Please design the bare blank of the circuit board behind a seven-key membrane keypad; the copper is laid out separately. Positions are from the centre of the indicator's steel face, x right and y up.

The blank is glued flat to the steel. A cover film of 211 x 137 mm with 6 mm corners, centred at (0, 3), goes over everything on a thin spacer, which must lie level. A clear pane, 122 x 44 x 0.8 mm with 2 mm corners, sits on the steel at (3, 35), in the same layer as the board.

Snap domes of 12 mm sit at y = -25, the first at x = -76.5 and the rest at 21.7 mm pitch. Each presses a 4 mm contact at its centre and must breathe backward. The steel has a 3 mm air hole 3.5 mm to the right of each dome's centre. The header for the keypad's leads sits on the board's back at (78, -25), in a 28 x 18 mm slot in the steel. The domes snap at 2.5 N. Quantity: 3,000 a year.

The thickness follows from the pane: both lie on the steel under one spacer, so the board is 0.8 mm FR4, a stock thickness. The steel takes the finger's push behind every dome: the last one's rim is at x = 59.7, and the header's slot starts at x = 64. Over the slot the board spans only 18 mm. The header must be surface-mounted, as the blank has no holes for pins, and their ends would lift the spacer.

The outline repeats the film's, 211 x 137 mm with 6 mm corners, so the film is supported to its edge. The pane gets a pocket of 124 x 46 mm, which leaves 1 mm all round for placing it. The pocket's 2 mm corners can be routed.

Each dome breathes through a 1 mm hole, 3.5 mm right of its centre and in line with the hole in the steel. The hole's edge is 1 mm outside the 4 mm contact and 2 mm inside the dome's rim, so it cuts neither contact.

The part in FreeCAD (millimetres):

```python
"""Key board."""

import FreeCAD as App
import Part
from FreeCAD import Vector

WINDOW = (110, 32)
WINDOW_AT = (3, 35)
FACE_WINDOW = [size + 2 for size in WINDOW]  # the steel's edge hides behind the keypad
OVERLAY, OVERLAY_Y, OVERLAY_CORNER = (211, 137), 3, 6
KEY_FIRST, KEY_PITCH, KEY_Y, KEY_COUNT = -76.5, 21.7, -25, 7
KEYS = [(KEY_FIRST + KEY_PITCH * k, KEY_Y) for k in range(KEY_COUNT)]
KEY_BOARD_T = 0.8
AIR_HOLE = 1
AIR_HOLES = [(x + 3.5, y) for x, y in KEYS]
PANE = [size + 10 for size in FACE_WINDOW]
PANE_CORNER = 2
PANE_POCKET = [size + 2 for size in PANE]  # in the key board


def rounded_plate(size, centre, corner):
    """A plate as thick as the key board, with its upright edges rounded."""
    length, width = size
    x, y = centre
    plate = Part.makeBox(
        length, width, KEY_BOARD_T, Vector(x - length / 2, y - width / 2, 0)
    )
    upright = [e for e in plate.Edges if e.BoundBox.ZLength > KEY_BOARD_T / 2]
    return plate.makeFillet(corner, upright)


opening = rounded_plate(PANE_POCKET, WINDOW_AT, PANE_CORNER)

air_holes = [
    Part.makeCylinder(AIR_HOLE / 2, KEY_BOARD_T, Vector(x, y, 0))
    for x, y in AIR_HOLES
]

result = rounded_plate(OVERLAY, (0, OVERLAY_Y), OVERLAY_CORNER).cut([opening] + air_holes)
Part.show(result)
```
